An optical module's lid has two thin upright walls that nearly touch the shell's ceiling. The slit above each wall would let radio noise out, and this part closes it electrically. Each module needs two, mirrored left and right: 100,000 a year.

Positions in mm, x from the module's front, y from its centre:
- The wall's top land is 0.62 wide. The ceiling is 0.6 above it. Over the land's outer half the ceiling rounds down, at radius 0.4, into the shell's side wall, which stands 0.1 outside the land.
- The land runs from x 16.7 at y 6.55, steps out at 45° between x 30 and 31.45, and continues at y 8 to x 62.3.
- The part must stay on the wall when the lid is lifted off for repair.
- Four small screws close the lid, so the closing force has to be low.
- Both metal faces are nickel-plated; 0 to 70 °C.

A loose cord would be awkward to lay on a land 0.62 mm wide with a step in it. The gasket is therefore a bead of silicone filled with nickel-graphite, dispensed along the wall and cured there, so it stays with the lid.

It is 0.6 mm wide, to fit the land, and 0.75 mm high. The ceiling takes 0.15 mm of that, a squeeze of 20%, rising to about 23% at the outer edge of the bead's flat top, where the ceiling has dropped by 0.03 mm. This keeps contact along the whole 46 mm run if the castings are slightly out of flat. A single pass of the paste settles lower than it is wide, to about 0.5 mm high at this width, and would miss the ceiling. The bead is therefore laid in two passes, the second on top of the first once that holds its shape.

The corners of the section are broken by 0.15 mm. First contact is then on a narrower strip, which lowers the closing force and gives the rubber somewhere to go, mostly inward, since the ceiling's rounding fills the outer corner. The bead follows the wall's middle line through the step without a break, since any gap there would leak.

The model, in FreeCAD:

```python
"""Shield gasket. The bead on the +y wall; turned over, it is the other."""

from math import radians, tan
import FreeCAD as App
import Part
from FreeCAD import Vector

SADDLE_X1 = 16.3
WALL_X0 = SADDLE_X1 + 0.4
WALL_X1 = 62.3
JOG_X = 30
OPTICS_Y = 6.55
BAY_Y = 8
BEAD_W = 0.6
BEAD_H = 0.75


def wall_line(out):
    """A line that runs beside the middle of the cover's +y wall, so far out from it, as (x, y)."""
    x = JOG_X - out * tan(radians(45 / 2))
    return [(WALL_X0, OPTICS_Y + out), (x, OPTICS_Y + out), (x + BAY_Y - OPTICS_Y, BAY_Y + out), (WALL_X1, BAY_Y + out)]


outer = wall_line(BEAD_W / 2)
inner = wall_line(-BEAD_W / 2)
points = [Vector(x, y, -BEAD_H / 2) for x, y in outer + inner[::-1]]
bead = Part.Face(Part.makePolygon(points + points[:1])).extrude(Vector(0, 0, BEAD_H))

# The inside radius of each bend is one bead width, the outside radius two
for (x, y), radius in [
    (outer[1], BEAD_W),
    (inner[1], 2 * BEAD_W),
    (outer[2], 2 * BEAD_W),
    (inner[2], BEAD_W),
]:
    corner = min(bead.Edges, key=lambda e: e.CenterOfMass.distanceToPoint(Vector(x, y, 0)))
    bead = bead.makeFillet(radius, [corner])

rims = [e for e in bead.Edges if abs(e.CenterOfMass.z) > BEAD_H / 4]
bead = bead.makeChamfer(BEAD_W / 4, rims)

result = bead
Part.show(result)
```
